- Cools five power devices on the mains side of a supply, in a forced air stream along its length at about 5 m/s and up to 50 °C.
- Datum: rear end of the device face, at the board's surface; y forward, z up.
- Device screws M3 at z 17.25: two transistors (7 W each) at y 8.5 and 20.5, a transistor (14 W, 2.1 K/W inside) at 34, a diode (4 W) at 48.5, a bridge (16 W) at 70.5. Their screws reach up to 4.9 mm in.
- Held from under the board by two M2.5 screws at y 5.5 and 77.5, 2.25 behind the device face, reaching 4.1 in.
- Room: 13.8 deep, 29 high, 92 long. It may carry 340 V; the case around it is lined.
- Junctions under 150 °C.
- One per supply, 20,000 a year.

Total loss is 48 W, so the sink needs about 1 K/W to stay near 100 °C in 50 °C air.

A 6063-T6 extrusion, sawn to 88.5, comes near it: ten fins 9 deep on a 4.5 base, 27.5 high, have a perimeter of about 236 after rounding and so 0.0209 m². The devices cover about 0.0014 of that and the board 0.0004, which leaves 0.0191 m² to the air. At an assumed 45 W/m²K that is 1.16 K/W, and the sink reaches 106 °C. The hottest junction is the 14 W transistor's: 50 + 56 + 29 = 135 °C, before grease. That needs a test.

The fins run along the air stream, 1 thick at 2.5 pitch. They stand in two banks, six below and four above the screw line. The gap between them lets the M3 holes be drilled and tapped right through the base, and lets the longest screw stand out 0.4.

The base is thick enough for the M2.5 feet, tapped 6 deep in holes drilled 8 deep up from its lower edge. All devices share one flat face and one screw height, so a single drilling set-up serves them.

CAD program (FreeCAD, mm):

```python
"""Primary sink. The brief's datum lies at y = 52.5 here."""

import FreeCAD as App
import Part
from FreeCAD import Vector

CASE_THREAD = 2.5
SINK_BASE = 4.5
SINK_H = 27.5
FIN_L, FIN_T, FIN_PITCH, FIN_BANKS = 9, 1, 2.5, ((2.5, 6), (19.5, 4))  # lowest fin and count, under and over the screws
DEVICE_THREAD, FOOT_DRILL, FOOT_TAP = 3, (2.05, 8), 6
DEVICE_Z = 17.25  # the devices' screws above the board
SWITCH_Y = (61, 73)
BOOST_SWITCH_Y = 86.5
BOOST_DIODE_Y = 101
BRIDGE_Y = 123
PRIMARY_SINK = ((52.5, 141), (*SWITCH_Y, BOOST_SWITCH_Y, BOOST_DIODE_Y, BRIDGE_Y), (58, 130))  # its ends, its devices, its feet


def heat_sink(ends, devices, feet):
    length = ends[1] - ends[0]
    fins = [
        Part.makeBox(FIN_L, length, FIN_T, Vector(SINK_BASE, ends[0], z + k * FIN_PITCH - FIN_T / 2))
        for z, count in FIN_BANKS
        for k in range(count)
    ]
    base = Part.makeBox(SINK_BASE, length, SINK_H, Vector(0, ends[0], 0))
    sink = base.multiFuse(fins).removeSplitter()
    long_edges = [e for e in sink.Edges if abs(e.tangentAt(e.FirstParameter).y) > 0.99]
    sink = sink.makeFillet(0.45, long_edges)

    device_holes = [
        Part.makeCylinder(DEVICE_THREAD / 2, SINK_BASE, Vector(0, y, DEVICE_Z), Vector(1, 0, 0))
        for y in devices
    ]
    foot_points = [Vector(SINK_BASE / 2, y, 0) for y in feet]
    foot_taps = [Part.makeCylinder(CASE_THREAD / 2, FOOT_TAP, p) for p in foot_points]
    foot_drills = [Part.makeCylinder(FOOT_DRILL[0] / 2, FOOT_DRILL[1], p) for p in foot_points]
    return sink.cut(device_holes).cut(foot_taps).cut(foot_drills)


result = heat_sink(*PRIMARY_SINK)
Part.show(result)
```
